Needed: the pivot for a robot's swing stop. A flat lever turns on it by 12° each way and is caught between the turning robot and a fixed pad.

- Datum: the top of a cast iron roof. It has a recess 25 mm across and 6 mm deep, with an M12 thread in its floor.
- A 5 mm steel plate lies on the roof, with a 26 mm hole round the recess.
- The lever's underside runs 22 mm above the roof. It is 15 mm plate, ±0.6 mm as rolled, and painted; its eye is 25.25 mm.
- A washer 37 mm across and 3 mm thick keeps the lever on.
- In a hard stop the lever pushes sideways with about 11 kN.
- The lever must always turn freely.
- Dusty indoor air; 1,500 a year.

Everything here is round and on one axis, so it is turned from C45 bar and zinc plated.

From below there is a 24.95 mm spigot, a 40 mm collar and a 24.95 mm journal, with a 13.5 mm hole through all three for an M12 screw. The spigot reaches 5 mm into the 6 mm recess. It takes the side force in shear, while the collar, not the spigot's end, seats on the plate. The collar is 17 mm high and sets the lever's level.

The journal is 16.2 mm long for a 15 mm lever. The screw clamps washer and pivot together, so 1.2 mm of play stays, and 0.6 mm with the thickest plate before paint.

At the journal's root 11 kN acts 7.5 mm up: 82,500 / 1,394 mm³ = 59 MPa. Shear there is 11,000 / 346 mm² = 32 MPa. The tipping moment, 270 N m, rests on the clamped collar.

The part in build123d (millimetres):

```python
"""Stop pivot, drawn upright. The top of the roof is at z = 272 (BOX_TOP), and the top of the steel plate at z = 277 (LID_TOP)."""

import math
from build123d import *

CLEARANCE = {3: 3.4, 4: 4.5, 5: 5.5, 6: 6.6, 8: 9, 10: 11, 12: 13.5, 16: 17.5, 20: 22}
SLIP = 0.05
LEAD = 0.5                  # lead-in chamfer
BOX_TOP = 272
LID_SHEET = 5
LID_TOP = BOX_TOP + LID_SHEET
STOP_LEVER = (173, 24, 15)
STOP_LEVER_Z = 294
LEVER_PLAY = 1.2            # under its washer, for plate as rolled and painted
PIVOT_TOP = STOP_LEVER_Z + STOP_LEVER[2] + LEVER_PLAY
PIVOT, PIVOT_FOOT = 25, BOX_TOP - 5      # its spigot in the roof takes the shear
STOP_PIVOT_SECTION = [(12, PIVOT_FOOT), ((PIVOT - SLIP) / 2, PIVOT_FOOT + LEAD), ((PIVOT - SLIP) / 2, LID_TOP), (20, LID_TOP), (20, STOP_LEVER_Z), ((PIVOT - SLIP) / 2, STOP_LEVER_Z),
                      ((PIVOT - SLIP) / 2, PIVOT_TOP - LEAD), (12, PIVOT_TOP), (CLEARANCE[12] / 2, PIVOT_TOP), (CLEARANCE[12] / 2, PIVOT_FOOT)]


def outline(corners):
    """A face on XY through corners (u, v), or (u, v, radius) where they are rounded."""
    points, runs = [Vector(*corner[:2]) for corner in corners], []
    for k, corner in enumerate(corners):
        p, radius = points[k], corner[2] if len(corner) > 2 else 0
        a, b = (points[k - 1] - p).normalized(), (points[(k + 1) % len(points)] - p).normalized()
        half = math.radians(a.get_angle(b)) / 2
        runs.append([p + a * radius / math.tan(half), p + (a + b).normalized() * radius * (1 / math.sin(half) - 1), p + b * radius / math.tan(half)] if radius else [p])
    edges = []
    for run, following in zip(runs, runs[1:] + runs[:1]):
        if len(run) > 1:
            edges.append(Edge.make_three_point_arc(*run))
        if (run[-1] - following[0]).length > 1e-6:
            edges.append(Edge.make_line(run[-1], following[0]))
    face = Face(Wire(edges))
    return face if face.normal_at().Z > 0 else -face


def turn(section, at=Plane.XY, mode=Mode.ADD):
    """Revolves a half section of (r, z) about the plane's normal."""
    revolve(at.location * Plane.XZ.location * outline(section), Axis(at.origin, at.z_dir), mode=mode)


with BuildPart() as pivot:
    turn(STOP_PIVOT_SECTION)

result = pivot.part
```
